This nut turns the rotation of a milling table's feed screw into travel. The screw is Tr24x4, right hand. The nut stays on the saddle, and the table with its screw moves past.

Take the screw's axis as datum. The saddle's seat is a flat 23 mm below it, with a socket 25 mm across and 11 mm deep, and an M8 screw coming up through its middle. An oil hole of 3.5 mm opens in the flat, 18 mm to the right of the socket. The table is slid on over the nut, through an end opening 48 mm wide that reaches 22 mm above the axis.

Feed force is 2,000 N either way, 7,000 N once if the drive jams. Backlash must be adjustable with a long key from the right, without taking the table off. 200 a year.

Bronze CuSn12 runs well on a steel screw. I mill the nut from cast bar and thread it on the lathe. At 40 mm wide and 18 mm above the axis, it leaves 4 mm all round as the table slides over.

For backlash, a 2 mm slit parts the right-hand end from the body except for a 7 mm bridge. Two M5 screws from the right draw the end in, so body and end bear on opposite flanks.

The body is 50 mm long, 12.5 turns of about 138 mm² each: 2,000 N gives 1.2 MPa. Pushed the other way, the load falls on the end's two turns at about 7 MPa. That end wears first, and the same screws take up the wear.

A round spigot, 24.98 mm across and 10 mm high, fits the socket. The nut can swivel in line with the screw before the M8 is tightened. A 3.5 mm hole carries the oil into the thread.

The model, in CadQuery:

```python
"""Feed nut, drawn upside down: the origin lies on the screw's axis, z points down to the saddle and -y to the right."""

import cadquery as cq

SLIP = 0.02
CLEAR = {3: 3.4, 4: 4.5, 5: 5.5, 6: 6.6, 8: 9, 10: 11, 12: 13.5, 16: 17.5}
SCREW_D = 24
NUT_SEAT = 23
NUT_HALF = 25
NUT_OIL = 18
NUT_END, NUT_SLIT = 35, (2, 16)  # two screws draw the nut's slit end in, to take up backlash; the slit's width, and where it stops

TABLE_NUT_ADJUSTERS = [(x, -12) for x in (-13.5, 13.5)]


def slit_nut(half, adjusters):
    """A feed screw's nut along y, with its slit end toward -y."""
    slit = cq.Workplane("XY", origin=(0, -NUT_HALF - NUT_SLIT[0] / 2, -18)).box(
        2 * half, NUT_SLIT[0], NUT_SLIT[1] + 18, centered=(True, True, False)
    )
    return (
        cq.Workplane("XY", origin=(0, (NUT_HALF - NUT_END) / 2, -18))
        .box(2 * half, NUT_HALF + NUT_END, NUT_SEAT + 18, centered=(True, True, False))
        .edges("|Z")
        .fillet(2)
        .copyWorkplane(cq.Workplane("XZ", origin=(0, -NUT_END, 0)))
        .pushPoints([(0, 0)])
        .hole(SCREW_D)
        .cut(slit)
        .pushPoints(adjusters)
        .cboreHole(5, CLEAR[5], NUT_END - NUT_HALF, 24)
    )


# the table's, right hand
nut = (
    slit_nut(20, TABLE_NUT_ADJUSTERS)
    .union(cq.Workplane("XY", origin=(0, 0, NUT_SEAT)).circle((25 - SLIP) / 2).extrude(10))
    .copyWorkplane(cq.Workplane("XY", origin=(0, 0, NUT_SEAT + 10)))
    .pushPoints([(0, 0)])
    .hole(8, 17)
    .copyWorkplane(cq.Workplane("XY", origin=(0, 0, NUT_SEAT)))
    .pushPoints([(0, -NUT_OIL)])
    .hole(3.5, NUT_SEAT)
)

result = nut
```
